- Holds a dummy screwdriver beside the last joint of a robot arm, parallel to the joint's axis.
- Datum: the joint's axis and the flange face. The flange has four M5 threads on a 31.5 mm circle at 45°, a 5 mm pin at 15.75 mm toward the driver, and a 20 mm recess.
- A separate 20 mm pilot, held in this piece, enters that recess.
- The driver is a 36 mm cylinder of 0.42 kg. It reaches 18 mm behind the flange face, then goes on as a 10 mm stub for 21 mm.
- The arm's wrist starts 28 mm behind the flange face and sweeps a radius of 51 mm. In front of it the joint is 68 mm across.
- The forearm that carries the wrist is up to 134 mm wide. With the wrist bent down by 90°, its underside lies about 32 mm behind the flange face; bent up by 90°, its top does. The wrist bends by up to 125° either way.
- The driver's height must be adjustable with a hex key.
- Allow for 5 g. Indoors. 20 a year.

The driver's stub must pass the turning wrist, which takes 51 + 5 = 56 mm, and the forearm's sides when the wrist bends, so its axis has to be more than 67 + 5 = 72 mm out. At 82 mm it clears the wrist by 26 and the forearm's sides by 10.

It does not clear the forearm's underside or top. With the wrist bent by 90°, the stub runs 39 - 32 = 7 mm into the forearm if the driver stands on that side of the joint, and further bending drives it deeper. Turning the joint can bring the driver there, and so can bending the wrist the other way. Before the arm runs with this tool, its program must bar every bend past 75° with the driver on the forearm's side.

A split clamp gives the height adjustment. The 36.04 mm bore is open to the plate's end through a 2 mm slit, and one M4 screw across the slit closes it. That screw sets the thickness: its 4.5 mm hole runs through the edge of a 9.53 mm plate and leaves 2.5 mm on each side.

At 5 g the driver puts 21 N on a 62 mm lever from the flange's rim, or 6 MPa if the 14 mm beside the bore took it all. Aluminium 6061-T6 saves weight on the arm.

The laser cuts outline and slit together. The driver's bore is then finished on the mill, and the 20 mm pilot hole and 5 mm pin hole are reamed, because they set where the tip points.

The part in OpenSCAD (millimetres):

```openscad
// Driver plate. The screw across the slit clamps the driver.

$fn = 96;
eps = 0.01;

clear_4 = 4.5;
clear_5 = 5.5;

// ISO 9409-1-31.5-4-M5; one pin goes through it, into output ring and tool
flange_recess_d = 20;
flange_pcd = 31.5;
flange_pin = 5;

driver_offset = 82;
driver_plate = 9.53;
driver_d = 36;

width = 50;
x_min = -25;
x_max = driver_offset + 36;
flange_r = 24;  // corners at the flange
clamp_r = 4;    // corners at the clamp

clamp_x = driver_offset + 27;
clamp_d = 4;
slit = 2;


module driver_plate_outline() {
    hull()
        for (side = [-1, 1]) {
            translate([x_min + flange_r, side * (width / 2 - flange_r)])
                circle(r = flange_r);
            translate([x_max - clamp_r, side * (width / 2 - clamp_r)])
                circle(r = clamp_r);
        }
}

module tool_bolts() {
    for (a = [45 : 90 : 315])
        rotate(a)
            translate([flange_pcd / 2, 0])
                circle(d = clear_5);
}

module driver_clamp() {
    translate([clamp_x, 0, driver_plate / 2]) {
        // clearance hole up to the slit
        rotate([90, 0, 0])
            cylinder(d = clear_4, h = width / 2 + eps);
        // thread beyond the slit
        rotate([-90, 0, 0])
            cylinder(d = clamp_d, h = width / 2 + eps);
    }
}

difference() {
    linear_extrude(driver_plate)
        difference() {
            driver_plate_outline();
            tool_bolts();
            translate([driver_offset, 0])
                circle(d = driver_d + 0.04);
            circle(d = flange_recess_d);
            translate([flange_pcd / 2, 0])
                circle(d = flange_pin);
            translate([driver_offset, -slit / 2])
                square([40, slit]);
        }
    driver_clamp();
}
```
